Each shoulder of a lifting exoskeleton hangs on two tubes that swing about an upright pin on the back frame. This block joins tubes to pin. Two per suit, 200 a year, preferably one drawing for both sides.

Datum: the pin's axis, z = 0 lying 9 mm above the frame's top face; x along the tubes, y backward.

- Pin: 16 mm, ending at z = 27.5. Two flanged bushes, 18 mm outside, flange 24 × 1 mm, run on it; the lower flange rests on the frame. A 25 mm washer goes on top.
- Tubes: 22 mm, glued into the block, at y = 30, z = 7 and at y = −27, z = 36.
- Stop: a 6 mm dowel, 18.5 mm from the pin and 2° outward of straight behind it, stands 6 mm out of the frame. Travel is 12° each way from the middle, so 14° forward and 10° back.
- The other shoulder's pin is 66 mm away, and both blocks may turn 14° forward at once.

Load: 185 N down and up to 100 N·m of tilt. Indoors, dusty.

Bores in two directions and a sloping top make this a milled piece, in 6061-T6.

Between the bush flanges the block is 34 mm high. That puts the bushes' middles 23 mm apart, so 100 N·m presses each with about 4.3 kN, or 25 MPa on 16 × 11 mm.

It is also 34 mm wide along the tubes. Turned 14° forward, its front corner reaches about 27 mm toward the other block, inside the 33 mm that each may use. The 22.1 mm tube bores run right through, with an M5 thread into each for a set screw.

The top slopes from the high front tube to the low rear one, and a 26 mm pocket lets the washer down to the bush. A 20 mm hole under the front tube saves weight.

The stop slot, 5.5 mm deep, lies symmetrically behind the pin, so the same block serves left and right.

CAD program (build123d, mm):

```python
"""Link block."""

import math
from build123d import *

RANGE = {"blade": (-10, 14), "swing": (-20, 70), "shoulder": (-32, 152), "hip": (-20, 120), "abduction": (-25, 25), "knee": (0, 120),
         "swivel": (-60, 60), "pitch": (-45, 45), "roll": (-10, 10)}
PITCH = {3: 0.5, 4: 0.7, 5: 0.8, 6: 1.0, 8: 1.25, 10: 1.5, 14: 1.0}  # M14 is a fine thread
LEAD = 0.5


def travel(joint):
    return RANGE[joint][1] - RANGE[joint][0]


BLOCK_W, BLOCK_Z = 34, -8
TUBES, TUBE_D = {"rear": (30, 7), "front": (-27, 36)}, 22  # across and above the pivot
BLOCK_SLOPE = ((46, 19), (-20, 53))
PIN_D = 16
PIN_TOP = 26
BLADE_STOP = 18.5
X, Y, Z = (1, 0, 0), (0, 1, 0), (0, 0, 1)
NY = (0, -1, 0)
LOW, HIGH = (Align.CENTER, Align.CENTER, Align.MIN), (Align.CENTER, Align.CENTER, Align.MAX)
ADD = Mode.ADD
CUT = Mode.SUBTRACT


def outline(*points):
    """A polygon; a third number rounds that corner."""
    area = sum(a[0] * b[1] - b[0] * a[1] for a, b in zip(points, points[1:] + points[:1]))
    with BuildSketch() as sketch:
        Polygon(*[p[:2] for p in (points if area > 0 else points[::-1])], align=None)
        for x, y, radius in (p for p in points if len(p) > 2):
            fillet(sketch.vertices().sort_by_distance((x, y, 0))[0], radius)
    return sketch.sketch


def stop_slot(radius, middle, half, pin, x=0, y=0):
    """A curved slot, in which a dowel travels half degrees to each side of middle."""
    half -= math.degrees(0.1 / radius)
    with BuildSketch() as sketch:
        with BuildLine(mode=Mode.PRIVATE) as path:
            CenterArc((x, y), radius, middle - half, 2 * half)
        SlotArc(path.edge(), pin + 0.2)
    return sketch.sketch


def prism(sketch, start, end, axis="z", mode=ADD):
    """Extrudes along an axis. The sketch's own axes are (x, y), (y, z) or (x, z)."""
    plane, way = {"z": (Plane.XY.offset(start), Z), "x": (Plane.YZ.offset(start), X), "y": (Plane.XZ.offset(-start), Y)}[axis]
    extrude(plane * sketch, amount=end - start, dir=way, mode=mode)


def facing(points, way):
    return Locations(*[Plane(p, z_dir=way) for p in points])


def drill(points, way, d, depth, mode=CUT):
    """Holes that open toward way."""
    with facing(points, way):
        Cylinder(d / 2, depth, align=HIGH, mode=mode)


def boss(points, way, d, height, mode=ADD):
    with facing(points, way):
        Cylinder(d / 2, height, align=LOW, mode=mode)


def sink(points, way, d, mouth):
    with facing(points, way):
        Cone(d / 2, mouth / 2, (mouth - d) / 2, align=HIGH, mode=CUT)


def tap(points, way, m, depth, through=False):
    drill(points, way, m, depth)
    if not through:
        drill(points, way, round(m - PITCH[m], 1), depth + 3 * PITCH[m])


def seat(points, way, d, depth, through=False):
    """A reamed or bored hole with its lead-in, at both ends if it goes through."""
    drill(points, way, d, depth)
    sink(points, way, d, d + 2 * LEAD)
    if through:
        sink([Vector(p) - Vector(way) * depth for p in points], -Vector(way), d, d + 2 * LEAD)


def tube_seats(start, length):
    seat([(start + length, y, z) for y, z in TUBES.values()], X, TUBE_D + 0.1, length, through=True)


(y0, z0), (y1, z1) = BLOCK_SLOPE
with BuildPart() as block:
    prism(outline((-43, BLOCK_Z, 2), (y0, BLOCK_Z, 2), (y0, z0, 2), (y1, z1), (-43, z1, 3)), -BLOCK_W / 2, BLOCK_W / 2, "x")
    tube_seats(-BLOCK_W / 2, BLOCK_W)
    seat([(0, 0, PIN_TOP)], Z, PIN_D + 2, PIN_TOP - BLOCK_Z, through=True)
    boss([(0, 0, PIN_TOP)], Z, 26, 40, CUT)
    prism(stop_slot(BLADE_STOP, 90, travel("blade") / 2, 6), BLOCK_Z, BLOCK_Z + 5.5, mode=CUT)
    drill([(BLOCK_W / 2, TUBES["front"][0], 8)], X, 20, BLOCK_W)  # saves weight
    tap([(0, y0, TUBES["rear"][1])], Y, 5, 7, through=True)
    tap([(0, -43, TUBES["front"][1])], NY, 5, 7, through=True)

result = block.part
```
